- Turns a pinion's rotation into a gripper jaw's 13 mm stroke.
- Datum: middle of the length, on the underside, with y = 0 in the pinion's axis plane.
- Pinion: module 0.5, 16 teeth, 20 degrees, shifted by +0.4, 9.4 mm across the tips, covering z = -0.3 to 3.8. It stands at x = -7.5 with the jaw open, one tooth pointing at the rack, and at x = 5.5 shut. It is put in from below.
- Jaw's seat at z = 4, 40 mm long, outer edge at y = 9.5: M2 threads at (±13.5, 6.2); 2 mm dowels at (±6.5, 6.6), 2.5 mm proud.
- An end plate on each end: M2 at y = 6, z = 2.
- A fixed rail's foot reaches y = 3.3; a floor lies at z = -0.3.
- Force 105 N, or 210 N if one jaw grips alone.
- Greased once. 3,000 a year.

Small teeth under 210 N want a hard surface on a tough core: 16MnCr5, milled to a blank, toothed, case-hardened, then ground on the seat.

The pinion's shift puts the rack's reference line at 4 + 0.4 × 0.5 = 4.2 mm. Tips then lie at 3.7, clear of the rail's foot by 0.4 mm, and roots at 4.825, 0.125 beyond the pinion's tips. Each gap is 0.04 mm wider than half a pitch, for backlash.

Fourteen gaps run from x = -10.6 to 9.8, past both ends of the pinion's travel. One lies at -7.5, which meets the pinion's tooth when the jaw is open. The teeth are pointed at the underside, where the pinion enters.

The ends stay plain for the M2 screws, whose heads sink in counterbores from below. The body is 4 mm thick, which keeps it 0.3 mm off the floor. Dowel holes are 2.02 mm from above and continue through at 1.8, so a pin can be pushed out.

CAD program (build123d, mm):

```python
"""Rack. Origin: the middle of its length, on its underside, in the pinion's plane. The teeth are pointed below, where the pinion enters."""

import math
from build123d import *

PITCH = {1.6: 0.35, 2: 0.4, 3: 0.5, 4: 0.7}
CLEAR, COUNTERBORE = {2: 2.2, 3: 3.4}, {2: 4.1, 3: 5.8}
DRILL_POINT = 140
REAM_STOCK = 0.2
LEAD_IN = 0.3
DOWEL_D = 2
DOWEL_SLIP = 0.02
OPENING = 26
JAW_W = 15.5
LANE_Y = 6
SLIDE_W = 7
SLIDE_L = 40
PLATE_T = 1
PLATE_DEEP = 2.6
SLIDE_X = JAW_W - PLATE_T - SLIDE_L / 2
MODULE, TEETH, SHIFT, PRESSURE_ANGLE, BACKLASH = 0.5, 16, 0.4, 20, 0.04
RACK_T, RACK_GAPS, RACK_FIRST_GAP = 4, 14, -2
RACK_SCREW_Y = 6.2
RACK_SCREWS = 27
RACK_GRIP = 1.8
RACK_PIN_Y = 6.6
RACK_PINS = 13
RACK_PIN_ROOM = 2.7
PITCH_R = MODULE * TEETH / 2
TOOTH_PITCH = math.pi * MODULE
RACK_LINE = PITCH_R + SHIFT * MODULE
RACK_TIPS, RACK_ROOTS = RACK_LINE - MODULE, RACK_LINE + 1.25 * MODULE
RACK_X = OPENING / 2 + SLIDE_X
RACK_GAP_XS = [(RACK_FIRST_GAP + k) * TOOTH_PITCH - RACK_X for k in range(RACK_GAPS)]


def pair(pitch):
    """Two places, a pitch apart about the middle."""
    return [-pitch / 2, pitch / 2]


def facing(normal, points):
    """Places for holes in a face that looks along the normal."""
    return Locations(*[Plane(origin=point, z_dir=normal) for point in points])


def turned(profile):
    """A solid of revolution about Z from (radius, z) corners."""
    return Solid.revolve(Face(Wire.make_polygon([(r, 0, z) for r, z in profile])), 360, Axis.Z)


def stepped_hole(steps, point=False, mouth=0):
    """Cuts a hole of (diameter, depth) steps at each current place, with a drill's point and a chamfered mouth."""
    first = steps[0][0] / 2
    profile, top = [(0, 0), (first + mouth, 0)], mouth
    for d, depth in steps:
        profile += [(d / 2, -top)] * bool(top) + [(d / 2, -depth)]
        top = depth
    tip = steps[-1][0] / 2 / math.tan(math.radians(DRILL_POINT / 2)) if point else 0
    add(turned([*profile, (0, -top - tip)]), mode=Mode.SUBTRACT)


def drilled_for(size, deep):
    """How deep the core hole goes under a thread."""
    return round(deep + 1.6 * PITCH[size], 1)


def blind_thread(size, deep):
    stepped_hole([(size, deep), (size - PITCH[size], drilled_for(size, deep))], point=True)


def counterbored(size, length, grip):
    stepped_hole([(COUNTERBORE[size], length - grip), (CLEAR[size], length)])


def half_gap(y):
    """Half the width of a gap between the rack's teeth."""
    return (TOOTH_PITCH / 2 + BACKLASH) / 2 - (y - RACK_LINE) * math.tan(math.radians(PRESSURE_ANGLE))


def tooth_gap(more=0):
    front, back, wider = RACK_TIPS - MODULE, RACK_ROOTS + more, more / math.cos(math.radians(PRESSURE_ANGLE))
    with BuildSketch(mode=Mode.PRIVATE) as gap:
        Polygon(*[(side * (half_gap(y) + wider), y) for side, y in ((-1, front), (1, front), (1, back), (-1, back))], align=None)
    return gap.sketch


with BuildPart() as rack:
    with Locations((0, RACK_TIPS, 0)):
        Box(SLIDE_L, LANE_Y + SLIDE_W / 2 - RACK_TIPS, RACK_T, align=(Align.CENTER, Align.MIN, Align.MIN))
    for x in RACK_GAP_XS:
        extrude(Pos(x, 0, 0) * tooth_gap(), amount=RACK_T, mode=Mode.SUBTRACT)
        loft([Pos(x, 0, 0) * tooth_gap(LEAD_IN), Pos(x, 0, LEAD_IN) * tooth_gap()], ruled=True, mode=Mode.SUBTRACT)
    with facing((0, 0, -1), [(x, RACK_SCREW_Y) for x in pair(RACK_SCREWS)]):
        counterbored(2, RACK_T, RACK_GRIP)
    with facing((0, 0, 1), [(x, RACK_PIN_Y, RACK_T) for x in pair(RACK_PINS)]):
        stepped_hole([(DOWEL_D + DOWEL_SLIP, RACK_PIN_ROOM), (DOWEL_D - REAM_STOCK, RACK_T)], mouth=LEAD_IN)
    for side in (1, -1):
        with facing((side, 0, 0), [(side * SLIDE_L / 2, LANE_Y, RACK_T / 2)]):
            blind_thread(2, PLATE_DEEP)

result = rack.part
```
